Each hip carriage of a walking trainer is an 8 mm aluminium plate running on two vertical shafts through four bearing blocks. The plate bends between the upper and lower blocks, which tilts them. Stiffen it.

Datum: the lift actuator's pin, on the plate's middle line. The block rows are centred 5 and 210 mm above it. Blocks are 50 mm tall, 42 mm deep, and leave 42 mm free between left and right. In that gap the head of a gearbox screw, 10.5 mm across, stands 2 mm proud of the mounting face, 15 mm behind the middle line and 216 mm above the datum. Between the rows the plate keeps only 80 mm of width. The actuator's stud takes up the first 12.5 mm above the datum.

Free depth from the mounting face is 53 mm, screw heads included. Free height ends 245 mm above the datum.

A patient on one foot puts 240 N m into the plate, bending it out of its plane. Two per machine, 400 a year, indoors.

Stiffness here comes from depth, so the piece is a flat bar set on edge: 6061-T6, 16 × 42 mm and 220 mm long. Its second moment is 16 × 42³ / 12 = 98,800 mm⁴, against 3,400 for the 80 mm of plate between the rows. That is twenty-nine times as much for about 0.38 kg.

At 42 mm it is as deep as the blocks. It starts 15 mm above the actuator's pin, clear of the stud, and ends level with the upper blocks.

Six 5.5 mm holes at 40 mm pitch run through the full depth for M5 screws into the plate. They leave 10.5 mm of the width, or 3,087 mm³. Even with the whole 240 N m on that section the stress is 78 MPa, but it returns at every step. The bending fades to nothing at the lower blocks, so the worst hole, the fifth from below, sees 211 N m: 68 MPa, or 34 either side of its mean. Beside a drilled hole the alloy lasts at only some 40 either side, and that sets the width. A bar 10 mm wide would keep only 4.5 mm, or 1,323 mm³, and swing by 80 MPa either side: it would carry the load once, but crack there in time. At 16 mm the rib still clears the gearbox screw's head by 1.75 mm. The bar is sawn to length and drilled in a jig, with no milling.

The model, in CadQuery:

```python
"""Lift rib. y is the height above the floor with the lift down, and the actuator's pin is at y = 690; z is the depth from the mounting face."""

import cadquery as cq

COLUMN_TUBE = (50, 25, 2)
CLEAR = {3: 3.4, 4: 4.5, 5: 5.5, 6: 6.6, 8: 9, 10: 10.5, 12: 13}
COLUMN_TOP = 1130
LIFT = 170
GUIDE_FOOT_Z = 660
BLOCK = (54, 50, 42)
BUFFER = 10
BLOCK_Z = (GUIDE_FOOT_Z + BUFFER + BLOCK[1] / 2, COLUMN_TOP - COLUMN_TUBE[1] - LIFT - BUFFER - BLOCK[1] / 2)
LIFT_EYE_Z = 690
RIB_W, RIB_Z = 16, (LIFT_EYE_Z + 15, BLOCK_Z[1] + BLOCK[1] / 2)  # a rib as deep as the blocks keeps their two rows in line
RIB_SCREWS = [(0, RIB_Z[0] + 10 + 40 * k) for k in range(6)]

result = (
    cq.Workplane("XY")
    .moveTo(0, sum(RIB_Z) / 2)
    .rect(RIB_W, RIB_Z[1] - RIB_Z[0])
    .extrude(BLOCK[2])
    .pushPoints(RIB_SCREWS)
    .circle(CLEAR[5] / 2)
    .cutBlind(BLOCK[2])
)
```
